Two small wheels of a toy tricycle turn freely on one fixed axle. Please design that axle; the sizes below are in mm from the vehicle's middle plane, to both sides.

- Carrier: 6.5 bore, out to 5. Inside it two keys, 1.7 wide, stand fore and aft, reach in to radius 2.4 and end at 4.
- Loose spacers: bore 6.65 narrowing to 6.47, from 5 to 13.7.
- Wheels: bore 6.6 narrowing to 6.45, from 14 to 21.4.
- End plugs: 4.0 holes, 4.2 deep, with inner faces at 21.7.

The axle goes in from the right and must end up centred without measuring, or one wheel will bind. When a child leans on the cockpit, each wheel pushes up with 24 N at 25.25 from the middle. Pushing it in may take 50 N at most. Yearly quantity: 60,000.

Bending at the carrier's face decides the diameter: 24 N × 20.25 mm = 486 N·mm. A 6.2 mm bar has a modulus near 22 mm³ after fluting, so it sees 22 MPa, about half of what ABS takes. A moulded axle is therefore strong enough and needs no machining.

A solid bar this thick would cool slowly and sink. Flutes fore and aft leave a 1.5 mm web, which stands upright and keeps the material at top and bottom, where the load needs it. The flutes also open along the mould's pull.

They are 2.2 mm wide and slide over the carrier's keys, so the axle cannot turn. A rib across the flutes, 4 mm from the middle, stops on the ends of the keys and centres it. It stops the axle one way only, so the right plug goes on first and is backed while the left one is pushed on; otherwise the axle can slide off its stop and the left wheel binds. It grips the bore only over its middle 2.4 mm, to keep the push low. Pegs of 4 mm with crush ribs take the plugs.

The part in CadQuery (millimetres):

```python
"""Front axle. Its origin lies in the vehicle's middle plane, with x forward, y up and z to the right.

Fluted fore and aft, so that it cools evenly. A rib across the flutes stops on the carrier's keys, which leaves both wheels their end play."""

import math
import cadquery as cq

RIB = 1.3
DRAFT = 1.0
FINE_DRAFT = 0.6
LEAD = 0.3
GRIP, GRIP_L, EASE = 0.02, 1.2, 0.06
CRUSH, CRUSH_R, CRUSH_L = 0.2, 0.3, 1.7  # interference over the ribs; a rib's radius and length
PEG = 4.0
END_PLAY = 0.3
KNUCKLE_HALF = 5.0
AXLE_D, AXLE_SEAT, AXLE_WEB, FLUTE_W, KEY_HALF = 6.2, 6.5, 1.5, 2.2, 4.0
WHEEL_IN = 17.0
WHEEL_HUB_FLOOR = 4.4
PLUG_GRIP = 4.2
PLUG_Y = WHEEL_IN + WHEEL_HUB_FLOOR + END_PLAY


def lean(height, degrees=DRAFT):
    return abs(height) * math.tan(math.radians(degrees))


def turned(*profile):
    """Revolves a closed profile of (radius, level) corners."""
    return cq.Workplane("XZ").polyline(profile).close().revolve(360, (0, 0, 0), (0, 1, 0))


def peg(d, z0, z1):
    """A pin with a lead-in at its tip z1."""
    return cq.Workplane("XY", origin=(0, 0, z0)).circle(d / 2).extrude(z1 - z0).faces(">Z").chamfer(LEAD)


def crush_ribs(d, z0):
    """Ribs from z0 up, which a hole of d flattens."""
    end = z0 + CRUSH_L
    rib = turned((0, z0), (CRUSH_R, z0), (CRUSH_R - lean(CRUSH_L, FINE_DRAFT), end - 0.6), (0.15, end), (0, end))
    r = (d + CRUSH) / 2 - CRUSH_R
    return [rib.translate((x, y, 0)) for x, y in ((r, 0), (0, r), (-r, 0), (0, -r))]


def tight_peg(d, z0, z1):
    """A peg that is pushed into a hole of d."""
    top = z0 + GRIP_L
    grip = turned((0, z0), ((d + GRIP) / 2, z0), ((d + GRIP) / 2, top), (d / 2 - EASE, top + 0.15), (0, top + 0.15))
    return peg(d - EASE, z0, z1).union(grip)


def flute(width, z0, z1, x0, x1):
    """A cutter from level x0 in to x1, narrowing on its way."""
    return (
        cq.Workplane("ZY", origin=(x0, 0, 0))
        .center((z0 + z1) / 2, 0)
        .rect(z1 - z0, width)
        .extrude(x0 - x1, taper=DRAFT)
    )


half = peg(AXLE_D, 0, PLUG_Y).union(tight_peg(AXLE_SEAT, 0, KNUCKLE_HALF))
axle = half.union(half.mirror("XY"))

flutes = [
    flute(FLUTE_W, z0, z1, AXLE_SEAT / 2 + 0.1, PEG / 2 + 0.1)
    for z0, z1 in ((-PLUG_Y - 1, KEY_HALF), (KEY_HALF + RIB, PLUG_Y + 1))  # the rib stands between them
] + [
    flute(FLUTE_W - 0.2, z0, z1, PEG / 2 + 0.1, AXLE_WEB / 2)
    for z0, z1 in ((2 - PLUG_Y, KEY_HALF - 0.1), (KEY_HALF + RIB + 0.1, PLUG_Y - 2))
]
for cutter in flutes:
    axle = axle.cut(cutter).cut(cutter.rotate((0, 0, 0), (0, 0, 1), 180))

plug = tight_peg(PEG, PLUG_Y, PLUG_Y + PLUG_GRIP)
for rib in crush_ribs(PEG, PLUG_Y):
    plug = plug.union(rib)

result = axle.union(plug).union(plug.mirror("XY"))
```
